- Holds a crawler's tether well above the deck at the stern.
- Datum: the upper face of a foot plate on the rear crossbar. The foot drains through a slot.
- Two clevis lugs, 3 mm thick, join the rear face with their undersides 279 and 296 mm up.
- A flat stay covers the post's top at 302 mm and ties it forward to the frame.
- Load: a snagged tether pulls straight astern with 3000 N, midway between the lugs, 289 mm up.
- The cage's rear is an open frame, 19 mm behind the post's axis; the lugs reach out through its opening.
- Splashed, submerged and dried again in salt water.
- One per machine, 100 machines a year.

The stay lies only about 14 mm above the line of pull, so it takes nearly all of the 3000 N. Moments about it leave some 143 N at the foot, and the post bends by 143 x 0.289 = 41 N m.

Square S355 tube of 31.75 mm with a 1.6 mm wall has a section modulus of 1733 mm³, which gives 24 MPa, or about 26 MPa at the vent hole. A thicker wall would only add weight high up. The flat faces suit the lugs' welds, and the rear face stays 3 mm clear of the cage.

The tube is sawn square to 301.85 mm. The stay closes its top, so a 6 mm hole in the front wall, about 25 mm down, lets air out as water or cavity wax rises to it. The 22 mm above the hole keep their air while the post stands, and the lugs' welds lie there. So the post is waxed upside down through the foot's slot, before it goes on the machine. Water leaves by the open bottom and the foot's slot. The outside is powder-coated.

CAD program (CadQuery, mm):

```python
"""Tether post."""

import cadquery as cq

DRAIN = 6
PLATE_6 = 6.35
TUBE = 31.75
WALL = 1.6
TUBE_R = 3.5
CLEARANCE = 140
BEAM_H = 50.8
DECK = CLEARANCE + BEAM_H
MAST_TOP = 499


def tube(length, w=TUBE, h=TUBE, wall=WALL, r=TUBE_R):
    outer = cq.Workplane("XY").rect(w, h).extrude(length).edges("|Z").fillet(r)
    bore = (
        cq.Workplane("XY")
        .rect(w - 2 * wall, h - 2 * wall)
        .extrude(length)
        .edges("|Z")
        .fillet(r - wall)
    )
    return outer.cut(bore)


vent = (
    cq.Workplane("ZX", origin=(0, TUBE / 2, 0))
    .center(MAST_TOP - DECK - TUBE, 0)
    .circle(DRAIN / 2)
    .extrude(-TUBE / 2)
)

result = tube(MAST_TOP - DECK - PLATE_6).cut(vent)
```
